A brittle ferrite transformer of about 0.8 kg sits in a plastic handpiece that may fall 0.9 m. One cushion on each end of its core must hold it off the shell and take the blow. One design serves both ends. The datum is the centre of the core's end face.

- Core, taped: 78.6 mm wide, 57.6 high, corners bevelled 6.2 mm.
- Shell inside: 89 mm wide, 60.8 high at the sides, bevelled 11.5 mm. At the front end it narrows from the datum to about 80 x 57 mm, 4 mm further out.
- Stops: cross walls 4.35 mm beyond the core, more than 29.5 mm either side of centre, with gussets at heights ±4.5 and ±13.5 mm.
- Through the middle: windings, cooling air, and at the rear a duct of 63 x 54 mm. Its rim starts 2.5 mm beyond the core, which must never reach it.
- Along the outside: air from slots at heights 0, ±9 and ±18 mm, and a wire pair 42.7 mm out, 9 mm up.

The core may approach 100 °C. We need 6,000 a year.

The fall brings 0.8 x 9.81 x 0.9 = 7 J. On end, it has to be absorbed within 2.5 mm at the rear, before the core strikes the duct. If the rubber gives 2.3 mm, that means a mean force of 3 kN, still to be tested. A fall on the flat is harder, with only 1.6 mm of room above and below the core. If the rubber gives 0.9 mm there, the mean force is about 8 kN, and that must be tested too. EPDM takes the heat and the squeeze, and it moulds as one collar that needs no fixing.

The collar reaches 12 mm along the core. Its seat is 0.3 mm smaller than the taped core, so it stays on by its own stretch. At 90 mm wide it is lightly squeezed between the shell's side walls.

A 4 mm face covers the core's end. It tapers to 80 x 56 mm to fit the narrowing front of the shell. A 63 x 54 mm window passes windings and air and fits round the duct, leaving 8.5 mm lands at the sides to meet the stops.

Eight pips, 0.9 mm high, stand opposite the gussets. They close the 0.35 mm gap to the stops, so the core doesn't rattle. Three grooves on each side, 4 x 4 mm, line up with the middle slots and let air and the wires past.

The part in FreeCAD (millimetres):

```python
"""Core cushion."""

import math
import FreeCAD as App
import Part
from FreeCAD import Vector

BODY_VENTS = dict(x=214.5, size=(11.5, 4.2), pitch=(14.4, 9), count=(4, 5))
GUSSETS = 4
CUSHION, CUSHION_FACE = (90, 60.8, 12), (80, 56, 9.5)  # a rubber collar on each end of the core, and its end face: wide, high, bevel
CUSHION_L, CUSHION_T, CUSHION_R, CUSHION_GRIP = 12, 4, 1.5, 0.15  # along the core, over its end; it is stretched on
CUSHION_GROOVE, CUSHION_PIP = (4, 4), (3, 0.9)  # ways for air and wires: wide, deep; pips take up the play to the stops: across, high
DUCT_W = 63
DUCT_H = 54
DUCT_WALL = 1.5
CORE_W = 78
CORE_H = 28.5
CORE_BEVEL = 6
TAPE_T = 0.3


def octagon(wide, high, bevel, radius=0):
    """Corners as (x, y, radius), counterclockwise from the lower right."""
    x, y = wide / 2, high / 2
    right = [(x - bevel, -y, radius), (x, bevel - y, radius), (x, y - bevel, radius), (x - bevel, y, radius)]
    return right + [(-px, -py, r) for px, py, r in right]


def outline(corners, z=0):
    """A closed wire at height z, with each corner rounded to its own radius."""
    points = [Vector(x, y, z) for x, y, r in corners]
    ends, arcs = [], []
    for i, p in enumerate(points):
        radius = corners[i][2]
        if not radius:
            ends.append((p, p))
            arcs.append(None)
            continue
        back = (points[i - 1] - p).normalize()
        ahead = (points[(i + 1) % len(points)] - p).normalize()
        half = back.getAngle(ahead) / 2
        setback = radius / math.tan(half)
        start, end = p + back * setback, p + ahead * setback
        middle = p + (back + ahead).normalize() * (radius / math.sin(half) - radius)
        ends.append((start, end))
        arcs.append(Part.Arc(start, middle, end).toShape())
    edges = []
    for i, arc in enumerate(arcs):
        if arc:
            edges.append(arc)
        edges.append(Part.LineSegment(ends[i][1], ends[(i + 1) % len(ends)][0]).toShape())
    return Part.Wire(edges)


def core_outline(grown):
    """Both core halves, seen along their windows."""
    return outline(octagon(CORE_W + 2 * grown, 2 * (CORE_H + grown), CORE_BEVEL + grown * (2 - math.sqrt(2))))


def cushion_room():
    """What the cushion leaves free: the core's end, and a window that takes the windings and the duct's rim."""
    core = Part.Face(core_outline(TAPE_T - CUSHION_GRIP)).extrude(Vector(0, 0, -CUSHION_L))
    x, y, r = DUCT_W / 2, DUCT_H / 2, 2 * DUCT_WALL
    window = Part.Face(outline([(x, -y, r), (x, y, r), (-x, y, r), (-x, -y, r)]))
    return core.fuse(window.extrude(Vector(0, 0, CUSHION_T)))


(groove, deep), (pip, high), pitch = CUSHION_GROOVE, CUSHION_PIP, BODY_VENTS["pitch"][1]

sections = []
for z, size in ((-CUSHION_L, CUSHION), (0, CUSHION), (CUSHION_T, CUSHION_FACE)):
    corners = octagon(*size, radius=CUSHION_R)
    x = size[0] / 2
    right = corners[:2]
    for i in range(GUSSETS - 1):
        y = (i - (GUSSETS - 2) / 2) * pitch
        right += [
            (x, y - groove / 2, 0),
            (x - deep, y - groove / 2, CUSHION_R),
            (x - deep, y + groove / 2, CUSHION_R),
            (x, y + groove / 2, 0),
        ]
    right += corners[2:4]
    sections.append(outline(right + [(-px, -py, r) for px, py, r in right], z))

cushion = Part.makeLoft(sections, True, True)
cushion = cushion.cut(cushion_room())

pips = []
for x in (-(CUSHION_FACE[0] + DUCT_W) / 4, (CUSHION_FACE[0] + DUCT_W) / 4):
    for i in range(GUSSETS):
        y = (i - (GUSSETS - 1) / 2) * pitch
        pips.append(Part.makeCone(pip / 2, pip / 2 - high, high, Vector(x, y, CUSHION_T)))
cushion = cushion.fuse(pips).removeSplitter()

result = cushion
Part.show(result)
```
